- Forms the front of a solar drone's centre wing panel, 1,792 mm long. The aircraft lands on grass, so it meets stalks and knocks.
- Datum: section nose at mid-span; x to the left, y aft, mm.
- Outer surface, as arcs from the nose (radius/turn): upper 4/40°, 28/24°, 85/13.5°, then 400; lower 4/52°, 16/25°, 130/10°, then 500.
- Ribs every 64 carry it in a step 0.3 deep that ends at y = 31, top and bottom.
- The upper skin overlaps it from y = 21, the lower film from y = 12.
- Three 3 mm probes stand out of the nose at x = -492, -468 and 48.
- A wing bolt passes at x = 0, y = 19: its 9.5 head drops in from above, its 5 shank leaves below.
- 2 a year; strong sun.

The step in the ribs gives the thickness: 0.3 mm, so that the outside runs on flush. I choose polycarbonate because it takes knocks without cracking and can be bent tightly. Strong sun ages it, so it needs a look each season. Round the 4 mm nose its outer face stretches by about 4%.

It is one strip, about 71 mm wide when flat and the full length of the panel, so there is no seam at the nose. The laser cuts strip and openings together, and it is then formed warm to the section. 

Both edges end at y = 31 and lie under the skins, with 10 mm of overlap on top and 19 mm below, so neither of its own edges can lift.

Each probe gets an opening 4 mm square, measured round the surface. Along the span that is 1 mm over its diameter; the curve of the nose leaves it about 3.55 mm high at the inner face, so the probe has about 0.27 mm above and below. The bolt has an 11.5 mm hole above for its head and 6.5 mm below for its shank.

The part in CadQuery (millimetres):

```python
"""Centre leading edge."""

import math
import cadquery as cq

WING_UPPER = [(4, 40), (28, 24), (85, 13.5), (400, 18.8), (1550, 5.45)]  # radius and turn of each arc, from the nose
WING_LOWER = [(4, 52), (16, 25), (130, 10), (500, 5.2)]
CELL_PITCH = 128
JOINT_X = 7 * CELL_PITCH
SHELL_Y = 31
SHELL_T = 0.3
BOLT_D = 5
BOLT_HEAD = 10.5
BOLTS = [(19, 7, 25), (165, 15, 30)]  # y, height of the seat, length
PITOT_X = -468
STATIC_X = -492
THERMOMETER_X = 48


def sin(degrees):
    return math.sin(math.radians(degrees))


def cos(degrees):
    return math.cos(math.radians(degrees))


def solve(function, low, high):
    """Where a function that changes sign between low and high is zero."""
    rising = function(high) > function(low)
    for _ in range(50):
        middle = (low + high) / 2
        low, high = (low, middle) if (function(middle) > 0) == rising else (middle, high)
    return middle


class Aerofoil:
    """A section of tangent arcs that run out straight. s is measured round it from the nose, positive over the top."""

    def __init__(self, upper, lower):
        self.arcs = {1: upper, -1: lower}

    def point(self, s, out=0):
        side, y, z, heading, left = 1 if s >= 0 else -1, 0, 0, 90, abs(s)
        for radius, turn in self.arcs[side]:
            turn = min(turn, math.degrees(left / radius))
            y += radius * (sin(heading) - sin(heading - turn))
            z += radius * (cos(heading - turn) - cos(heading))
            heading, left = heading - turn, left - radius * math.radians(turn)
        return y + left * cos(heading) - out * sin(heading), side * (z + left * sin(heading) + out * cos(heading))

    def s(self, y, side=1):
        return side * solve(lambda s: self.point(side * s)[0] - y, 0, 400)

    def stretches(self, s0, s1):
        """Start and end of each arc between s0 and s1."""
        joints = []
        for side, arcs in self.arcs.items():
            s = 0
            for radius, turn in arcs:
                s += radius * math.radians(turn)
                joints.append(side * s)
        stations = [s0, *sorted(s for s in joints if s0 < s < s1), s1]
        return list(zip(stations, stations[1:]))

    def band(self, x, s0, s1, inner, outer):
        """The section of a skin that lies on the aerofoil."""
        section = cq.Workplane("YZ", origin=(x, 0, 0)).moveTo(*self.point(s0, inner)).lineTo(*self.point(s0, outer))
        for a, b in self.stretches(s0, s1):
            section = section.threePointArc(self.point((a + b) / 2, outer), self.point(b, outer))
        section = section.lineTo(*self.point(s1, inner))
        for a, b in reversed(self.stretches(s0, s1)):
            section = section.threePointArc(self.point((a + b) / 2, inner), self.point(a, inner))
        return section.close()


WING = Aerofoil(WING_UPPER, WING_LOWER)
PROBES_X = (PITOT_X, STATIC_X, THERMOMETER_X)

windows = [(x - 2, x + 2, -2, 2) for x in PROBES_X]
holes = [(0, WING.s(BOLTS[0][0]), BOLT_HEAD + 1), (0, WING.s(BOLTS[0][0], -1), BOLT_D + 1.5)]

inner, outer = -SHELL_T, 0
piece = WING.band(-JOINT_X, WING.s(SHELL_Y, -1), WING.s(SHELL_Y), inner, outer).extrude(2 * JOINT_X)
for x0, x1, s0, s1 in windows:
    piece = piece.cut(WING.band(x0, s0, s1, inner - 1, outer + 1).extrude(x1 - x0))
for x, s, d in holes:
    middle, above = cq.Vector(x, *WING.point(s)), cq.Vector(x, *WING.point(s, 1))
    plane = cq.Plane(origin=middle, xDir=(1, 0, 0), normal=above - middle)
    piece = piece.cut(cq.Workplane(plane).circle(d / 2).extrude(2, both=True))

result = piece
```
